The last gear of a small rotary drive turns its hollow output hub at up to 100 rpm, with 5.1 N m rated and 7.3 N m peak. It meshes at 35 mm centres with a hardened 20-tooth spur pinion: module 0.7, 20° pressure angle, profile shift +0.5, 11 wide. The ratio is 4:1, and the wheel takes half of a 0.05 mm total backlash. From the hub's end face, the datum, projects a spigot 20.98 in diameter and 4 long. The same face has four M4 threads at 45° and a pressed 4 mm dowel at 0°, all on a 30 circle. A fixed sheet lies 11 behind the datum, so screw heads must stay in front of it. The gears are greased for life. Make 1,000 a year.

A 4:1 ratio on a 20-tooth pinion means 80 teeth, and a shift of −0.5 keeps the 35 mm centres. The outside diameter becomes 0.7 × (80 + 2 − 1) = 56.7 mm. Peak tooth force, with 0.3 N m of drag, is 7.6 / 0.028 = 271 N.

I use 42CrMo4 bar that arrives quenched and tempered, so the wheel is turned, drilled and hobbed on its bore with no hardening afterwards to distort it. Each of its teeth meets the pinion only once for every four pinion turns, so it can be the softer gear.

The face is 10 mm wide, 1 mm short of the sheet. Behind a 3 mm web, a 48 mm recess takes the screw heads within that width and leaves a rim of about 2.8 mm under the teeth. The bore centres on the spigot. The dowel hole has 0.02 mm play and backs up the friction of the four screws.

The model, in FreeCAD:

```python
"""Output wheel."""

import math
import FreeCAD as App
import Part
from FreeCAD import Vector

CLEAR = {2.5: 2.9, 3: 3.4, 4: 4.5, 6: 6.6}
EDGE, LEAD = 0.5, 0.3  # outside bevels; lead-in of small seats
PIN_PLAY = 0.02
DOWEL_D = 4
SPIGOT_D = 21
WHEEL_CIRCLE = 30
OUTPUT_TEETH = 80
MODULE, PRESSURE_ANGLE, PINION_SHIFT, BACKLASH = 0.7, 20, 0.5, 0.05


def polar(r, angle):
    return Vector(r * math.cos(math.radians(angle)), r * math.sin(math.radians(angle)), 0)


def gear_d(teeth, shift):
    return round(MODULE * (teeth + 2 + 2 * shift), 2)


WHEEL_FACE = 10
WHEEL_WEB = 3
WHEEL_RECESS_D = 48
UP, DOWN = Vector(0, 0, 1), Vector(0, 0, -1)


def circle_of(d, count, start=0):
    return [polar(d / 2, start + 360 * k / count) for k in range(count)]


WHEEL_SCREWS = circle_of(WHEEL_CIRCLE, 4, 45)
KEY_AT = Vector(WHEEL_CIRCLE / 2, 0, 0)


def bore(shape, places, d, depth, lead=0.0):
    """Flat-bottomed holes, from each place along its -Z, with a lead-in."""
    for place in places:
        shape = shape.cut(Part.makeCylinder(d / 2, depth, place, DOWN))
        if lead:
            shape = shape.cut(Part.makeCone(d / 2 + lead, d / 2, lead, place, DOWN))
    return shape


def turned(outside, inside):
    """Revolves a section. Both lists are (diameter, z) from front to rear."""
    points = [Vector(d / 2, 0, z) for d, z in [*outside, *inside[::-1]]]
    section = Part.Face(Part.makePolygon(points + points[:1]))
    return section.revolve(Vector(0, 0, 0), UP, 360)


def rod(d, length, lead=LEAD, z=0):
    return [(d - 2 * lead, z), (d, z - lead), (d, z - length + lead), (d - 2 * lead, z - length)]


def tooth_gaps(teeth, shift):
    """The gaps of a spur gear, which takes half of the backlash; the first lies on +X."""
    angle, r = math.radians(PRESSURE_ANGLE), MODULE * teeth / 2
    base, root, top = r * math.cos(angle), r - MODULE * (1.25 - shift), gear_d(teeth, shift) / 2 + 0.1
    gap, foot = MODULE * (math.pi / 2 - 2 * shift * math.tan(angle)) + BACKLASH / 2, max(base, root)

    def side(radius, way):
        roll = math.acos(min(base / radius, 1))
        return polar(radius, way * math.degrees(gap / (2 * r) + math.tan(roll) - roll - math.tan(angle) + angle))

    def flank(way):
        curve = Part.BSplineCurve()
        curve.interpolate([side(foot + (top - foot) * share**2, way) for share in (0, 0.25, 0.5, 0.75, 1)])
        return curve.toShape()

    outer = Part.makePolygon([side(top, 1), Vector(top + 1, 0, 0), side(top, -1)])
    inner = Part.makePolygon([side(radius, -1) for radius in sorted({foot, root}, reverse=True)]
                             + [side(radius, 1) for radius in sorted({foot, root})])
    one = Part.Face(Part.Wire([flank(1), *outer.Edges, flank(-1), *inner.Edges]))
    return [one.rotated(Vector(0, 0, 0), UP, 360 * k / teeth) for k in range(teeth)]


WHEEL = (rod(gear_d(OUTPUT_TEETH, -PINION_SHIFT), WHEEL_FACE, EDGE),
         [(SPIGOT_D + 2 * LEAD, 0), (SPIGOT_D, -LEAD), (SPIGOT_D, -WHEEL_WEB), (WHEEL_RECESS_D, -WHEEL_WEB), (WHEEL_RECESS_D, -WHEEL_FACE)])

wheel = turned(*WHEEL)
wheel = wheel.cut([gap.extrude(DOWN * WHEEL_FACE) for gap in tooth_gaps(OUTPUT_TEETH, -PINION_SHIFT)])
wheel = bore(wheel, WHEEL_SCREWS, CLEAR[4], WHEEL_WEB)
wheel = bore(wheel, [KEY_AT], DOWEL_D + PIN_PLAY, WHEEL_WEB, LEAD)

result = wheel
Part.show(result)
```
